A ventilator's battery pack lies in an open box on the back of its pole clamp. The box needs a lid.

- Datum: the middle of the box's rim, x along it, mm.
- Box: 98.8 x 50 outside, corner radius 12, walls 2.5. M3 threaded inserts, 6 deep, lie flush with the rim at (42.7, 9) and (-42.7, -9), in bosses 8.4 wide that stand against the box's ends, beyond x ±38.5.
- Pack: 76 x 44, 300 g, its top 2.7 below the rim. It must not rattle in transport, nor be pressed by anything hard.
- Two foam discs, 20 across and 4 thick, are available to go between lid and pack, at x ±20.
- The lid faces outward, where people brush past it.
- Service opens it to exchange the pack. 100 a year.

The lid is a flat plate with the box's outline, 2.5 mm thick, printed in PETG on its outer face. That face gets a 1.25 mm chamfer, since people brush past it.

Two M3 x 8 screws hold it; through 2.5 mm of plate they reach 5.5 mm into the inserts. Two screws, one at each end, would leave the long sides free to shift, so a lip runs inside each long wall: 64 mm long, 2 mm deep and 0.2 mm off the wall. The lips stop short of the bosses and the rounded corners. They overhang the pack's edges, but stay 0.7 mm above it.

The flat middle is left clear for the foam discs, which stick to it. Closing the lid squeezes them from 4 to 2.7 mm, and that holds the pack down without a hard contact.

The part in CadQuery (millimetres):

```python
"""Battery cover."""

import cadquery as cq

WALL = 2.5
PLAY = 0.2  # a side, between printed pieces
LEAD_IN = 0.5
LIP_LENGTH = 2
BOSS_D = 8.4
M3_CLEAR = 3.4
PACK_L, PACK_W, PACK_PLAY = 76, 44, 0.5  # 2 x 2 cells 21700, with sleeve and protection board
CASE_R = 12
CASE_SIZE = (PACK_L + 2 * (PACK_PLAY + BOSS_D + WALL), PACK_W + 2 * (PACK_PLAY + WALL))
COVER_SCREWS = [(end * (PACK_L / 2 + PACK_PLAY + BOSS_D / 2), end * 9) for end in (1, -1)]


cover = (
    cq.Workplane("XY")
    .rect(*CASE_SIZE)
    .extrude(WALL)
    .edges("|Z")
    .fillet(CASE_R)
    .edges(">Z")
    .chamfer(WALL / 2)
)

# two lips locate it
lips = (
    cq.Workplane("XY")
    .rect(PACK_L - CASE_R, CASE_SIZE[1] - 2 * (WALL + PLAY))
    .extrude(-LIP_LENGTH)
    .cut(cq.Workplane("XY").rect(PACK_L, CASE_SIZE[1] - 4 * WALL).extrude(-LIP_LENGTH))
)

result = (
    cover.union(lips)
    .edges("<Z")
    .chamfer(LEAD_IN)
    .faces(">Z")
    .workplane(origin=(0, 0, 0))
    .pushPoints(COVER_SCREWS)
    .hole(M3_CLEAR)
)
```
